- Purpose: mount an enclosed 24 V power supply on an upright steel plate that can be reached only from the front once it is installed.
- Supply: 99 wide, 82 high, 30 deep, 230 g. Its only threads are four M3 holes in the back, 74 apart across and 62 apart in height, about its centre. Screws may enter no more than 2 mm, or they touch the circuit inside.
- Upright plate: two M4 nuts, 74 apart and 47 below the supply's centre. Holes of 10 mm face the supply's four threads.
- The supply must come out for replacement without moving the plate.
- Earthed metal, dry electrical bay, 1,500 a year.

The supply is threaded at the back and the plate is open only at the front, so something has to turn the fastening round. A flat carrier does it: it is screwed to the supply on the bench, and the pair is then fixed from the front.

The carrier is 90 × 94, laser-cut from 2 mm galvanised sheet with no folds. The thickness follows from the screws. A standard M3 × 4 passes 2 mm of sheet and enters the supply by 2 mm, just the depth allowed. That leaves nothing for tolerance: a screw may be 0.24 mm too long and the sheet 0.1 mm too thin, and the tip then goes 0.3 mm too deep and can touch the circuit. So each screw has a flat M3 washer, 0.5 mm thick, under its head; it then enters by 1.5 mm, and by less than 2 mm at worst. Heads and washers, 7 mm across, sink into the plate's 10 mm holes, so the carrier lies flat. The model below shows only the carrier, without screws and washers.

It reaches 12 mm below the supply, and two 4.8 mm holes in that strip take the M4 screws. A head 8 mm across clears the supply's edge by 2 mm. Two screws at one edge are enough for the 3.6 N that supply and carrier weigh together.

The part in CadQuery (millimetres):

```python
"""Supply carrier."""

import cadquery as cq

THICK = 2  # the carrier's sheet
CLEAR = {3: 3.4, 4: 4.8, 5: 5.5}
SUPPLY_SIZE, SUPPLY_HOLES = (99, 82, 30), (74, 62)
CARRIER_W = 90
CARRIER_EAR = 12
SIDES = (1, -1)

CARRIER_SCREWS = [(s * SUPPLY_HOLES[0] / 2, -(SUPPLY_SIZE[1] + CARRIER_EAR) / 2) for s in SIDES]

carrier = (
    cq.Workplane("XY")
    .center(0, -CARRIER_EAR / 2)
    .rect(CARRIER_W, SUPPLY_SIZE[1] + CARRIER_EAR)
    .extrude(THICK)
    .edges("|Z")
    .fillet(3)
    .faces(">Z")
    .workplane(origin=(0, 0, 0))
    .rarray(*SUPPLY_HOLES, 2, 2)
    .hole(CLEAR[3])  # for M3 x 4 screws, each with a 0.5 washer under its head
    .pushPoints(CARRIER_SCREWS)
    .hole(CLEAR[4])
)

result = carrier
```
